Centre section of a small steering servo's housing. It holds the motor, the sensor and the feet of the gear pins. Heights are from the servo's base, x from its middle.

- Outline 40.5 × 20 mm; lower cover meets it at 4.0, upper shell at 11.1. The upper shell is 38.5 × 17.6 inside.
- Motor: 15 across, 13 long, at x = −10.85, front face up at 15.8; 4 mm pilot, two M1.6 threads 10 apart across the case.
- Gear pins at x = 1.7 (bush 3.5 × 2.2, foot at 9.8, 130 N sideways) and x = −4.8 (bush 3.5 × 1.3, foot at 15.8).
- Output at x = 11.7: bearing 6 × 10 × 2.5, underside at 10.4, up to 120 N. The gear's 12 mm skirt turns round it, down to 10.5, and its 14.6 mm wheel down to 12.3.
- Potentiometer from below, on the same axis: seat at 8.8, 4 mm neck, two 1.6 mm screws 6.8 towards the motor and 6.4 each side.
- Circuit board's top at 2.5, pressed upwards.
- Rubber lead sleeve at the output end, groove 4.7 × 2.2 centred at 3.0, gripped against the cover.
- Four 2 mm screws pass through on 36.6 × 15.8.
- Dusty, warm; 10,000 a year.

Bearing, pins and motor must keep their centres, so one moulding carries the motor, the lower bearing and the pins' feet. Glass-filled PBT is stiff and stands the motor's warmth.

A 1.6 mm deck, its top at 11.8, closes the section and rises 0.7 mm into the upper shell as a spigot, with 0.05 mm of play a side. From it a round tower climbs to 17.1. Its wall is about 0.75 mm, all that fits between the can and the shell's end wall, and its 1.3 mm top takes the motor screws and the short pin's bush.

At the output, a well 1.8 mm deep lets the gear's skirt down around a hollow boss. The boss is 6.03 mm outside to grip the bearing's inner ring, and 4.04 inside for the potentiometer's neck. The sensor's screws end in blind bosses, so their holes do not open into the grease.

Four ledges hold the board down at 2.5, and lips 0.8 mm deep locate the cover, with 0.05 mm of play a side. The ledges run well into the wall down to the lips' lower edge at 3.2, and below that their outer sides stand back to 8.5 from the middle line. There they clear the cover's wall, 8.6 from that line at its rim, by 0.09 mm, so the lips meet the cover first. Ledges that entered the wall by only 0.1 mm at the deck would, with the draft of both, part from it below 4.4 by a slit of up to 0.02 mm, too thin for mould steel, and their tips would pass the cover's wall with only 0.014 mm. The walls draft 0.5° from the upper rim, where the mould parts.

The model, in CadQuery:

```python
"""Middle case."""

import cadquery as cq

CASE_L = 40.5
CASE_W = 20
CORNER_R = 1.3
SEAM_LOW, SEAM_HIGH = 4, 11.1
SEAM_BREAK = 0.1  # chamfer on each rim, which marks the seams
DRAFT = 0.5
LEAD_IN = 0.3  # chamfer on seats and spigots
FINE_LEAD_IN = 0.1  # the same at the mouths of the bushes' seats
SLIP = 0.05  # play a side between shells, and between gears on a pin
END_WALL = 1
SIDE_WALL = 1.2
LOWER_WALL = 1.4
INSIDE_R = 0.4  # where walls meet floor, deck and roof
LIP_W, LIP_H = 0.65, 0.8  # stepped lip at the lower seam
SCREW_X = 36.6
SCREW_Y = 15.8
SCREW_CLEAR = 2.2
SCREW_BOSS_R = 2
PRESS = 0.03  # interference on diameter, in resin
OUTPUT_X, LONG_PIN_X, SHORT_PIN_X = 11.7, 1.7, -4.8
MOTOR_X = -10.85  # leaves the moulded wheel 0.03 of backlash; all seats are core pins, trimmed to 0.02 at the moulds' trial
LONG_PIN_L, SHORT_PIN_L = 14.5, 8.5
PIN_BUSH_D = 3.5  # each pin is pressed into a bush at its foot, and slides into one in the roof
TOWER_BUSH_D, TOWER_BUSH_L = 3.5, 1.3
BUSH_WALL = 1
DECK_Z, DECK_T = 11.8, 1.6  # the deck is also the spigot for the top case
WELL_R, WELL_Z, POT_Z = 6.6, 10, 8.8  # well for the output gear, and the potentiometer's seat under it
TOWER_R, TOWER_Z, TOWER_T = 8.3, 17.1, TOWER_BUSH_L  # motor tower
MOTOR_D = 15
MOTOR_L = 13
MOTOR_NOSE_D = 4
MOTOR_CAP_H = 0.3
MOTOR_PCD = 10
SMALL_SCREW_CLEAR = 1.8
SMALL_SCREW_PILOT = 1.3
POT_SCREW_L = 6
POT_BOSS_D, POT_BOSS_Z = 3.4, 14.8  # blind bosses on the deck for the potentiometer's screws
POT_EAR_T = 1.6
POT_EAR_R = 1.8
POT_EARS = [(-6.8, -6.4), (-6.8, 6.4)]  # from its shaft
POT_BUSH_D = 4
BEARING_BORE = 6
BEARING_W = 2.5
SHOULDER_D = 7
LOWER_BEARING_Z = 10.4
LEDGE_XS, LEDGE_W, LEDGE_REACH = (-3, 13), 1, 0.8  # ribs that hold the board down
LEDGE_TIP_Y = 8.5  # outer side of their tips, which clears the cover's wall by more than the lips' play
LEAD_Z = 3
CORE_PITCH = 1.25
GROOVE_H = 2.2
NOTCH_H = GROOVE_H - 0.25  # the shells squeeze the sleeve's 1 of rubber by a quarter, so that it grips the cores
MOTOR_Z = TOWER_Z - TOWER_T
BOARD_TOP = MOTOR_Z - MOTOR_L - MOTOR_CAP_H
PIN_TOP = MOTOR_Z + SHORT_PIN_L
BUSH_Z = PIN_TOP - LONG_PIN_L
SEAT_TOP = LOWER_BEARING_Z + BEARING_W
SCREW_PLACES = [(i * SCREW_X / 2, j * SCREW_Y / 2) for i in (-1, 1) for j in (-1, 1)]
MOTOR_SCREW_PLACES = [(MOTOR_X, j * MOTOR_PCD / 2) for j in (-1, 1)]
POT_SCREW_PLACES = [(OUTPUT_X + x, y) for x, y in POT_EARS]


def level(z):
    return cq.Workplane("XY", origin=(0, 0, z))


def turned(*corners, x=0):
    """A round feature whose axis stands at x, from (radius, z) corners."""
    return cq.Workplane("XZ", origin=(x, 0, 0)).polyline(corners).close().revolve(360, (0, 0, 0), (0, 1, 0))


def cones(r0, r1, z0, z1, places):
    """Upright cones from z0 to z1, one at each place."""
    cone = cq.Solid.makeCone(r0, r1, z1 - z0)
    return level(z0).pushPoints(places).eachpoint(lambda loc: cone.moved(loc), True)


def room(length, width, boss_r):
    """Plan of a shell's inside, with a block of radius boss_r round each screw."""
    return (
        cq.Sketch()
        .rect(length, width)
        .rarray(SCREW_X + 2 * boss_r, SCREW_Y + 2 * boss_r, 2, 2)
        .rect(4 * boss_r, 4 * boss_r, mode="s")
        .reset()
        .vertices("not(<X or >X or <Y or >Y)")
        .fillet(boss_r)
        .reset()
        .vertices("<X or >X or <Y or >Y")
        .fillet(0.5)
        .reset()
    )


under, inner = DECK_Z - DECK_T, CASE_W / 2 - LOWER_WALL

# walls, widest at the upper rim, where the mould parts
case_plan = cq.Sketch().rect(CASE_L, CASE_W).vertices().fillet(CORNER_R).reset()
rim = level(SEAM_HIGH - SEAM_BREAK).placeSketch(case_plan)
case = rim.extrude(SEAM_LOW - SEAM_HIGH + SEAM_BREAK, combine=False, taper=DRAFT).edges("<Z").chamfer(SEAM_BREAK)
case = case.union(rim.extrude(SEAM_BREAK, combine=False, taper=45))

# spigot deck, motor tower, screw bosses and lower lips
deck = (
    level(SEAM_HIGH)
    .placeSketch(room(CASE_L - 2 * (END_WALL + SLIP), CASE_W - 2 * (SIDE_WALL + SLIP), SCREW_BOSS_R + SLIP))
    .extrude(DECK_Z - SEAM_HIGH, taper=DRAFT)
    .edges(">Z")
    .chamfer(0.2)
)
tower = cq.Workplane(
    obj=cq.Solid.makeCone(TOWER_R + SLIP, TOWER_R, TOWER_Z - DECK_Z + LEAD_IN, cq.Vector(MOTOR_X, 0, DECK_Z - LEAD_IN))
).edges(">Z").fillet(0.5)
bush_r = TOWER_BUSH_D / 2 + BUSH_WALL
case = (
    case.union(deck)
    .union(tower)
    .union(cones(bush_r + SLIP, bush_r, DECK_Z - LEAD_IN, TOWER_Z, [(SHORT_PIN_X, 0)]))
    .union(cones(POT_BOSS_D / 2 + SLIP, POT_BOSS_D / 2, DECK_Z - LEAD_IN, POT_BOSS_Z, POT_SCREW_PLACES))
)
short = 2 * (SCREW_BOSS_R + 0.8)
for length, width in [
    (SCREW_X - short, 2 * (inner + LIP_W)),
    (CASE_L - 2 * LOWER_WALL + 2 * LIP_W, SCREW_Y - short),
]:
    case = case.union(level(SEAM_LOW).rect(length, width).extrude(-LIP_H, taper=3))

# room for the electrics, with the potentiometer's seat and the ledges for the board
pocket = (
    level(SEAM_LOW - LIP_H)
    .placeSketch(room(CASE_L - 2 * LOWER_WALL, 2 * inner, SCREW_BOSS_R))
    .extrude(under - SEAM_LOW + LIP_H, taper=DRAFT)
    .edges(">Z")
    .fillet(INSIDE_R)
)
seat_x = POT_SCREW_PLACES[0][0] - POT_EAR_R
seat_end = CASE_L / 2 - LOWER_WALL / 2
seat = (
    level(under)
    .center((seat_x + seat_end) / 2, 0)
    .rect(seat_end - seat_x, CASE_W - LOWER_WALL)
    .extrude(POT_Z - under, taper=2)
)
bush_seat = level(under).center(LONG_PIN_X, 0).circle(PIN_BUSH_D / 2 + 1.1).extrude(POT_Z - under, taper=2)
ledges = (
    level(under)
    .pushPoints([(x, j * (inner - LEDGE_REACH / 2 + 0.1)) for x in LEDGE_XS for j in (-1, 1)])
    .rect(LEDGE_W + 0.14, LEDGE_REACH + 0.4)  # runs 0.3 into the wall, so that draft opens no slit
    .extrude(BOARD_TOP - under, taper=DRAFT)
)
setback = (  # below the lips, only the ledges' tips are left to cut
    level(BOARD_TOP)
    .pushPoints([(0, j * (LEDGE_TIP_Y + 0.5)) for j in (-1, 1)])
    .rect(CASE_L, 1)
    .extrude(SEAM_LOW - LIP_H - BOARD_TOP, taper=DRAFT)
)
# the notch in the end wall that catches the sleeve's groove
notch_top = LEAD_Z + NOTCH_H / 2
lead_notch = (
    cq.Workplane("YZ", origin=(CASE_L / 2 - LOWER_WALL - 0.5, 0, 0))
    .center(0, notch_top / 2)
    .rect(NOTCH_H + 2 * CORE_PITCH, notch_top)
    .extrude(LOWER_WALL + 1)
    .edges("|X")
    .fillet(NOTCH_H / 5)
)
case = case.cut(pocket).union(seat).union(bush_seat).union(ledges).cut(setback).cut(lead_notch)

# motor pocket with its pilot, screw holes and the seat of the short pin's bush
can, nose = MOTOR_D / 2 + SLIP, MOTOR_NOSE_D / 2 + 0.02
case = case.cut(
    turned(
        (0, under - INSIDE_R),
        (can + SLIP + LEAD_IN, under - INSIDE_R),
        (can + LEAD_IN, under),
        (can + SLIP, under + LEAD_IN),
        (can, MOTOR_Z),
        (nose + 0.2, MOTOR_Z),
        (nose, MOTOR_Z + 0.2),
        (nose, TOWER_Z),
        (0, TOWER_Z),
        x=MOTOR_X,
    )
)
case = case.copyWorkplane(level(TOWER_Z)).pushPoints(MOTOR_SCREW_PLACES).hole(SMALL_SCREW_CLEAR, TOWER_T)
case = (
    case.copyWorkplane(level(TOWER_Z))
    .pushPoints([(SHORT_PIN_X, 0)])
    .cskHole(TOWER_BUSH_D - PRESS, TOWER_BUSH_D + 2 * FINE_LEAD_IN, 90, TOWER_T)
)

# well with the lower bearing's boss, bored for the potentiometer
boss, bore, top = (BEARING_BORE + PRESS) / 2, POT_BUSH_D / 2 + 0.02, SEAT_TOP - 0.1
case = case.cut(cones(WELL_R, WELL_R + 0.1, WELL_Z, DECK_Z, [(OUTPUT_X, 0)]))
case = case.union(
    turned(
        (0, WELL_Z),
        (SHOULDER_D / 2 + 0.1, WELL_Z),
        (SHOULDER_D / 2, LOWER_BEARING_Z),
        (boss, LOWER_BEARING_Z),
        (boss, top - LEAD_IN),
        (boss - 0.15, top),
        (0, top),
        x=OUTPUT_X,
    )
)
case = case.cut(
    turned(
        (0, POT_Z),
        (bore + LEAD_IN, POT_Z),
        (bore, POT_Z + LEAD_IN),
        (bore, WELL_Z + 1),
        (bore + 0.03, top),
        (0, top),
        x=OUTPUT_X,
    )
)
pot_face = cq.Workplane(cq.Plane(origin=(0, 0, POT_Z), xDir=(1, 0, 0), normal=(0, 0, -1)))
case = (
    case.copyWorkplane(pot_face)
    .pushPoints([(x, -y) for x, y in POT_SCREW_PLACES])
    .cskHole(SMALL_SCREW_PILOT, SMALL_SCREW_CLEAR, 90, POT_SCREW_L - POT_EAR_T + 0.6)
)

# seat of the pin bush, and the case screws' holes
case = (
    case.copyWorkplane(level(DECK_Z))
    .pushPoints([(LONG_PIN_X, 0)])
    .cskHole(PIN_BUSH_D - PRESS, PIN_BUSH_D + 2 * FINE_LEAD_IN, 90, DECK_Z - BUSH_Z)
)
case = case.cut(cones(SCREW_CLEAR / 2 + 0.07, SCREW_CLEAR / 2, SEAM_LOW, SEAM_HIGH, SCREW_PLACES))

result = case
```
